An aerial rod is a 6061 tube, 18 mm outside and 15 mm inside, closed at its far end. It needs a lower end by which it can be screwed to its insulator and taken off again on site. Heights are from the insulator's face.

- The face is flat and 28 mm across.
- An M8 stud stands 20 mm out of it, with a nut 4 mm high and 13 mm across flats, and on that a spring washer 16 mm wide and 0.5 mm thick when flat.
- Rain must not reach the stud.
- Tightened at 4 N m with a spanner.
- A sideways knock of 100 N acts at 178 mm.
- A loose rod must not shed small parts when it is taken off.
- 960 a year.

Welding suits a 6061 tube, so the foot is turned from the same alloy. A 14.7 mm spigot, 6 mm long, centres the tube. The thread's 6.8 mm core hole runs right through it, so that hot gas can leave the closed tube while it is welded.

The face is 26 mm across, inside the insulator's 28 mm. A recess 17 mm wide and 4.5 mm deep takes nut and washer exactly, so the foot flattens the washer as it meets the face. Round the recess is a seat for an O-ring; it is 0.2 mm tight on the ring's outside and keeps it in a rod that is taken off. The spring washer has 0.5 mm of room all round, and by itself would drop out of a lower rod. So once the rod is welded and painted, the washer is stuck into the recess with dabs of neutral-cure silicone between its rim and the wall, where its waves touch the floor, and left for a day to cure. It can still flatten there; no silicone may get under it, or the foot won't meet the face. The washer weighs under 1 g, which is 0.01 N. Two dabs 3 mm long on its 0.5 mm edge make 3 mm², and at 0.5 MPa they hold 1.5 N, so it stays in a rod that is taken off. As the foot is turned, its floor grips the washer out to 16 mm and the nut only out to 13 mm; with like friction the washer goes round with the foot and slides on the nut, which spares the dabs. They are looked at whenever a rod is off, and torn ones are renewed before it goes back.

The M8 thread runs from 4.5 to 23 mm, past the stud's end. The outside flares down from 18 mm, with two flats 22 mm apart for the spanner. Where the flare begins, at 18 mm, the knock gives 100 N × 160 mm over 550 mm³ = 29 MPa. The weld at 27 mm is the weakest place, as only the tube's 1.5 mm wall counts there: 100 N × 151 mm over 296 mm³ = 51 MPa, about half of the 105 MPa at which welded 6061 yields.

The model, in build123d:

```python
"""Rod foot."""

from build123d import *

LEAD = 0.5  # lead-in chamfer of bores and spigots
THREADS = {3: (0.5, 2.5, 3.4), 4: (0.7, 3.3, 4.5), 5: (0.8, 4.2, 5.5), 6: (1, 5, 6.6), 8: (1.25, 6.8, 9), 20: (1.5, 18.5, 21), 30: (1.5, 28.5, 31)}
GROOVES = {1.5: (2.2, 1.1), 2: (2.7, 1.5), 3: (4.2, 2.3)}
SPIGOT_PLAY = 0.3  # in drawn tube
STUD_D = 8
ROD_D, ROD_WALL = 18, 1.5
FOOT_D, FOOT_RIM, FOOT_WAIST, FOOT_FLARE, FOOT_L = 26, 3, (22.5, 13), 18, 27
NUT_ROOM, FOOT_SEAL, FOOT_GRIP, FOOT_TAP, ROD_SPIGOT = (17, 4.5), (19, 1.5), 0.2, 23, 6  # dabs of silicone keep the spring washer in the nut's room
FOOT_FLATS, FOOT_FLATS_Z = 22, 5  # for a spanner
ROD_SPIGOT_D = ROD_D - 2 * ROD_WALL - SPIGOT_PLAY
UP = (Align.CENTER, Align.CENTER, Align.MIN)


def half_section(*points):
    """The (r, z) outline of a round piece."""
    with BuildSketch(Plane.XZ) as section:
        Polygon(*points, align=None)
    return section.sketch


FOOT_SEAT = ((FOOT_SEAL[0] - FOOT_GRIP) / 2 + FOOT_SEAL[1], GROOVES[FOOT_SEAL[1]][1])


def foot_recess():
    """Room for the stud's nut, the spring washer and the O-ring, from the thread out to the face."""
    return [(STUD_D / 2, NUT_ROOM[1]), (NUT_ROOM[0] / 2, NUT_ROOM[1]), (NUT_ROOM[0] / 2, FOOT_SEAT[1]), FOOT_SEAT, (FOOT_SEAT[0], 0)]


spigot, end, core = ROD_SPIGOT_D / 2, FOOT_L + ROD_SPIGOT, THREADS[STUD_D][1] / 2
with BuildPart() as foot:
    revolve(half_section(*foot_recess(), (FOOT_D / 2, 0), (FOOT_D / 2, FOOT_RIM), (FOOT_WAIST[0] / 2, FOOT_WAIST[1]), (ROD_D / 2, FOOT_FLARE), (ROD_D / 2, FOOT_L),
                         (spigot, FOOT_L), (spigot, end - LEAD), (spigot - LEAD, end), (core, end), (core, FOOT_TAP), (STUD_D / 2, FOOT_TAP)), Axis.Z)
    with Locations(*[(side * (FOOT_FLATS + FOOT_D) / 2, 0, FOOT_FLATS_Z) for side in (1, -1)]):
        Box(FOOT_D, FOOT_D, FOOT_L, align=UP, mode=Mode.SUBTRACT)

result = foot.part
```
